Top plate of the yoke from which a side brush hangs; two per machine, 200 a year.

Datum: midway between the two fixing screws, on the flat underside of a steel bracket. The bracket has two M8 threads, 28 ahead and 28 behind, and its flat reaches 45 each way.

Below the plate, two upright steel cheeks, 4.76 thick and 40 apart inside, carry the brush's links. Their top edges run from 39 ahead to 50 behind and are welded to the plate. The screws go up between them, with at least 34 mm of free height over the links for screw heads and key.

The hanging unit weighs 10 kg, centred 233 ahead of the datum. Allow three times that for shocks. The whole yoke must come off without touching the bracket. Expect spray and grit.

The cheeks are steel and get welded, so I use S235 plate, laser-cut.

The load hangs far forward and pries the plate down about the bracket's rear edge. 300 N, 278 mm ahead of that edge, pulls about 1.1 kN on the front screw. The plate bridges the 40 mm between the cheeks. With some 33 mm of width working beside the hole, 4.76 mm sees about 87 MPa, so the cheeks' own thickness is enough here too.

It is 55.5 mm wide, 3 mm past each cheek's outer face, and projects 3 mm in front as well. These ledges take a fillet weld. The rear edge is flush with the cheeks. Two plain 9 mm holes let the screws pass with room to align the yoke. The plate needs no thread, so it needs no work after the laser but welding and coating.

The part in FreeCAD (millimetres):

```python
"""Yoke plate. y points to the rear and z up; the origin lies on the plate's top, 32 behind the brief's datum."""

import FreeCAD as App
import Part
from FreeCAD import Vector

LIGHT = 4.76
CLEAR = {3: 3.4, 4: 4.5, 5: 5.5, 6: 6.6, 8: 9, 10: 11, 12: 13.5}
BOTH = (-1, 1)
STEM_PCD = 56
YOKE_GAP = 40
YOKE_AHEAD = 32


def rounded(u0, u1, v0, v1, t, r):
    block = Part.makeBox(u1 - u0, v1 - v0, t, Vector(u0, v0, -t))
    corners = [e for e in block.Edges if e.BoundBox.ZLength > t / 2]
    return block.makeFillet(r, corners)


YOKE_HALF = YOKE_GAP / 2 + LIGHT
YOKE_SCREWS = [(0, -YOKE_AHEAD + k * STEM_PCD / 2) for k in BOTH]

YOKE_NOSE = 42
YOKE_REAR = 18


def make_yoke_plate():
    piece = rounded(-YOKE_HALF - 3, YOKE_HALF + 3, -YOKE_AHEAD - YOKE_NOSE, YOKE_REAR, LIGHT, 2)
    for x, y in YOKE_SCREWS:
        piece = piece.cut(Part.makeCylinder(CLEAR[8] / 2, LIGHT + 2, Vector(x, y, -LIGHT - 1)))
    return piece


result = make_yoke_plate()
Part.show(result)
```
